The moving handle of a toy controller is a hollow shell, open on its inner side. A dark strip is to cover the front rim of that opening, where the fingertips end up.

- The rim is flat and 2 mm wide. Two bosses stand behind it, flush with it, and have 2.6 mm holes, 11 mm deep and 35.5 mm apart. The upper hole is 5.9 mm behind the handle's front face, the lower one 5.1 mm.
- Below the lower hole the rim goes on for 8.3 mm and ends; the strip must not reach past it, since the handle rocks close above its base.
- A child presses the strip on without tools, and it stays on for good.
- Squeezed by fingers in every game, so no sharp edges.
- Low mass.
- 60,000 a year.

Fingertips rest here, so the strip is a domed pad: 9.4 mm wide, 3.8 mm high, with its sides drawn in more and more toward the top and its ends rounded. It runs 10 mm past the upper hole and 7 mm past the lower one, which makes it 52.5 mm long and keeps it 1.3 mm short of the rim's end.

I mould it in ABS with the parting at the flat seat. The underside is cored 2 mm deep, about half the height, to 2 mm from each end, which saves mass and keeps the visible face from sinking. A core only between the pegs would leave the ends solid and 3.8 mm thick, over 13 mm at the upper end and 10 mm at the lower, and the face could sink there. The pegs rise from the core's floor, and a 1 mm rib across it at each peg rests on the handle's boss. The pegs are 2.6 mm thick under a face of 1.8 mm, so a faint dot may still sink over each.

Two ribbed pegs, which stand 5 mm out of the seat, hold it. The ribs crush as they go in, so a child can press them home and the strip still stays. The holes are more than twice as deep, so nothing keeps the pad off the rim.

The part in FreeCAD (millimetres):

```python
"""Grip strip."""

import math
import FreeCAD as App
import Part
from FreeCAD import Vector

DRAFT = 1.0  # degrees on walls
PIN_DRAFT = 0.6  # degrees on pins and their holes, which taper alike
PRESS, SLIP, RIB = 0.09, 0.1, 0.25  # a peg's four crush ribs over its hole, its core under it, and a rib's share of its width
STRIP_PEGS = [(-2, 64), (4.2, 29)]


def contour(outline, h, r, inset=0.0):
    """A rectangle (a0, a1, b0, b1) at height h, moved in by inset, with corner radius r before the inset."""
    a0, a1, b0, b1 = outline
    low_a, high_a, low_b, high_b = a0 + r, a1 - r, b0 + r, b1 - r
    radius = r - inset
    corners = []
    for a, b, start in ((low_a, low_b, 180), (high_a, low_b, 270), (high_a, high_b, 0), (low_a, high_b, 90)):
        angles = [math.radians(start + step) for step in (0, 45, 90)]
        corners.append([Vector(a + radius * math.cos(t), b + radius * math.sin(t), h) for t in angles])
    edges = []
    for corner, following in zip(corners, corners[1:] + corners[:1]):
        edges.append(Part.Arc(*corner).toShape())
        edges.append(Part.LineSegment(corner[-1], following[0]).toShape())
    return Part.Wire(edges)


def pocket(outline, mouth, floor, r=0.8):
    inset = abs(floor - mouth) * math.tan(math.radians(DRAFT))
    return Part.makeLoft([contour(outline, mouth, r), contour(outline, floor, r, inset)], True, True)


def rod(d, end, edge):
    """A tapered pin along z, of diameter d at z = 0, with an edge break at its end."""
    root, taper = -0.5, math.tan(math.radians(PIN_DRAFT))
    r_root = d / 2 - root * taper
    r_end = d / 2 - (end - edge) * taper
    section = Part.makePolygon([
        Vector(0, 0, root),
        Vector(r_root, 0, root),
        Vector(r_end, 0, end - edge),
        Vector(r_end - edge, 0, end),
        Vector(0, 0, end),
        Vector(0, 0, root),
    ])
    solid = Part.Face(section).revolve(Vector(0, 0, 0), Vector(0, 0, 1), 360)
    return solid.rotated(Vector(0, 0, 0), Vector(0, 0, 1), 37)  # keeps the seam clear of the ribs


def ribbed(d, length):
    """A peg along z for a hole of diameter d: a core with crush ribs."""
    width = RIB * d
    cross = Part.makeBox(2 * d, width, length + 1, Vector(-d, -width / 2, -1)).fuse(
        Part.makeBox(width, 2 * d, length + 1, Vector(-width / 2, -d, -1))
    ).removeSplitter()
    crests = rod(d + PRESS, length - 0.2, 0.2).common(cross)
    return rod(d - SLIP, length, 0.3).fuse(crests)


def pad(pegs, beyond, width, high):
    """A rounded pad; origin on the first of its pegs, x toward the second, z outward."""
    outline = (-beyond[0], math.dist(*pegs) + beyond[1], -width / 2, width / 2)
    rows = [(0, 0), (0.45 * high, 0.25), (0.8 * high, 1.1), (high, 2.4)]
    return Part.makeLoft([contour(outline, h, 3.4, inset) for h, inset in rows], True, False, False, 8)


def strip(foot):
    """The dark strip on a grip's rim; foot is how far it runs on below its lower peg."""
    span, core = math.dist(*STRIP_PEGS), 2
    body = pad(STRIP_PEGS, (10, foot), 9.4, 3.8)
    for start, end in ((-8, -0.5), (0.5, span - 0.5), (span + 0.5, span + foot - 2)):  # between them a rib stays at each peg, and rests on the grip's boss
        body = body.cut(pocket((start, end, -2.7, 2.7), 0, core))
    # thicker at the core's floor, so that the tapered peg fits its 2.6 hole at the seat
    peg = ribbed(2.6 + 2 * core * math.tan(math.radians(PIN_DRAFT)), core + 5)
    peg = peg.rotated(Vector(0, 0, 0), Vector(1, 0, 0), 180)
    for x in (0, span):
        body = body.fuse(peg.translated(Vector(x, 0, core)))
    return body.removeSplitter()


result = strip(7)
Part.show(result)
```
